- Main beam of a rock breaker's boom, from its foot pin to its knee pin. Distances run along the boom from the foot pin.
- Knee pin at 3900. Plates that carry both pins lie flat on the beam's sides, their inner faces 300 apart.
- The lift cylinder's rod pin lies at 3320, 260 below the axis; an eye of 85 radius turns on it.
- The knee cylinder stands on a bridge plate on top, from 330 to 1020.
- Keep clear: 85 around the foot pin for its hub, and the last 200 before the knee pin for the dipper's lugs. At its lowest the beam passes over an edge of the swing post, 141 below the beam's axis and 232 from the foot pin.
- Lift cylinder: up to 495 kN, nearly parallel to the beam.
- Swing stalled on a rock: 128 kN m of twist, with 94 kN m of sideways bending at the outer end.
- Dust and dripping water underground.
- 60 a year.

Twist is the hard load, so the beam has to be a closed section. I take a rolled hollow section in S355, 300 wide to suit the side plates, 260 deep and 14 thick. That is no usual stock size, so it is rolled to order. A box of four plates would need four seams of 3.5 m; this needs two saw cuts and a deburr.

- Twist: 128e6 / (2 × 69,900 × 14) = 65 MPa of shear.
- Sideways bending: 94e6 / 1.23e6 = 76 MPa. Together they make 137 MPa.
- Lift thrust, by its offset alone: 495 kN × 0.26 m = 129 kN m, over 1.13e6 mm³, gives 114 MPa.

That leaves room for weld notches and shock. The outer corners have a radius of 30.

The tube is 3545 long, from 120 to 3665. That leaves space at each end for a closing plate before the hub and the dipper's lugs. It has no holes: everything is welded on outside, so the section stays whole.

CAD program (CadQuery, mm):

```python
"""Boom tube. It lies along Z, and Z = 0 is its end 120 from the foot pin; X runs across the boom, Y up."""

import cadquery as cq

ARM_W, TUBE_R = 300, 30  # boom and dipper are equally wide
BOOM_H, BOOM_WALL, BOOM_SPAN = 260, 14, (120, 3665)


def hollow_section(width, height, wall, r, length):
    outside = cq.Workplane("XY").rect(width, height).extrude(length).edges("|Z").fillet(r)
    inside = cq.Workplane("XY").rect(width - 2 * wall, height - 2 * wall).extrude(length).edges("|Z").fillet(r - wall)
    return outside.cut(inside)


result = hollow_section(ARM_W, BOOM_H, BOOM_WALL, TUBE_R, BOOM_SPAN[1] - BOOM_SPAN[0])
```
